- Keeps a 5 kg battery pack from sliding lengthwise on a robot's chassis plate; one at each end of the pack.
- Datum: middle of the pack's end face, at the plate's top.
- Pack: 160 wide and 88 high. Its length of 240 mm varies a little from pack to pack.
- Plate: two M5 threads, 40 mm to each side and 19 mm out from the pack's end.
- A pull strap hangs from one end face, from 42 mm above the plate upward, and must stay free.
- Load: a hard stop at 1 g, 49 N.
- The pack is changed on site: one stop comes off with a hand tool, reached from its own end.
- Dry, inside covers. Yearly need: 600.

An angle is enough: one leg against the pack, one on the plate. I cut it from 2 mm aluminium 5052 and fold it once.

The upright leg is 30 mm high, so it passes 12 mm under the strap. The foot, also 30 mm, points away from the pack, which leaves its screws open to a driver. At 110 mm wide the stop bears on most of the end face's width and keeps the pack square.

The screws pass through slots 5.5 mm wide that allow 2 mm of shift each way. The stop is pushed against the pack before tightening, and so takes up its tolerance.

Even if the pack bears at the top edge, 49 × 28 = 1.4 N m on 73 mm³ makes 19 MPa. The metal needs no coating in this dry place.

CAD program (CadQuery, mm):

```python
"""Battery stop."""

import cadquery as cq

CLEAR = {3: 3.4, 4: 4.5, 5: 5.5, 6: 6.6, 8: 9}  # ISO 273 medium
BATTERY = (160, 240, 88)
STOP_W, STOP_LEG, STOP_SCREW, STOP_SET = 110, 30, (40, 139), 4
SHEET, SHEET_R = 2, 2  # folded brackets: thickness and inner radius

bend = SHEET + SHEET_R

stop = (
    cq.Workplane("YZ")
    .moveTo(0, STOP_LEG)
    .lineTo(0, bend)
    .tangentArcPoint((bend, 0), relative=False)
    .lineTo(STOP_LEG, 0)
    .lineTo(STOP_LEG, SHEET)
    .lineTo(bend, SHEET)
    .tangentArcPoint((SHEET, bend), relative=False)
    .lineTo(SHEET, STOP_LEG)
    .close()
    .extrude(STOP_W / 2, both=True)
)

slots = (  # it is set against the pack
    cq.Workplane("XY")
    .pushPoints([(side * STOP_SCREW[0], STOP_SCREW[1] - BATTERY[1] / 2) for side in (1, -1)])
    .slot2D(STOP_SET + CLEAR[5], CLEAR[5], 90)
    .extrude(SHEET)
)

result = stop.cut(slots)
```
